- Forms the mouth of a double-tube grain probe: it lets grain in and turns the blowing air upward. Datum: the middle of the mouth.
- Outer tube: 54.3 mm inside, cut off at 45° through the datum.
- Sample tube: 38 mm outside, 35 mm inside, on the same axis. It begins 85 mm above the datum.
- Air comes down between the two tubes and must go up inside the sample tube, carrying the grain.
- The probe is pushed through up to 1.9 m of grain and may land on a truck's floor with 1,200 N.
- Touches food grain; abrasive dust, damp, -25 to 50 °C.
- 40 a year.

Grain must meet no ledge on its way up, and the air must be thrown inward just below the sample tube. A thick ring inside the outer tube does both.

It is turned from thick stainless 304 tube to 54 mm outside with a 10 mm wall, sawn at 45° to match the probe's end and welded in. The outer tube's 3 mm wall may vary by 10%, which moves its bore by 0.6 mm, twice the play of 0.3 mm. So the ring's outside is turned to suit each tube, and any seam inside the tube is ground flush where the ring sits. The bore is 34 mm, slightly less than the sample tube's 35 mm, so rising grain finds no edge.

The top is 75 mm above the datum, which leaves a 10 mm slot below the sample tube. The slot's area, π × 35 × 10 = 1,100 mm², is close to the 1,180 mm² of the gap above, so the air isn't choked. A turned cone, 9 mm inward over 8 mm of height, leads the air to a lip 1 mm wide.

The thick wall also backs up the probe's thin end when it lands on the floor, and gives the grain plenty of metal to wear.

The part in CadQuery (millimetres):

```python
"""Probe tip. Its top rises to a lip under the sample tube, and so throws the air from the outer gap inward and up."""

import cadquery as cq

NOZZLE_D, NOZZLE_WALL, NOZZLE_H, NOZZLE_CONE = 54, 10, 75, (9, 8)


def turned(profile):
    """A body of revolution about z from its half section (radius, z)."""
    return cq.Workplane("XZ").polyline(profile).close().revolve(360, (0, 0), (0, 1))


def mitre():
    """What the 45 degree cut through the origin leaves; the mouth looks down and toward -x."""
    plane = cq.Plane(origin=(0, 0, 0), xDir=(0, 1, 0), normal=(1, 0, 1))
    return cq.Workplane(plane).rect(4 * NOZZLE_D, 4 * NOZZLE_D).extrude(4 * NOZZLE_D)


bore, (flare, depth) = NOZZLE_D / 2 - NOZZLE_WALL, NOZZLE_CONE
result = turned(
    [(bore, -NOZZLE_D), (NOZZLE_D / 2, -NOZZLE_D), (NOZZLE_D / 2, NOZZLE_H - depth), (NOZZLE_D / 2 - flare, NOZZLE_H), (bore, NOZZLE_H)]
).intersect(mitre())
```
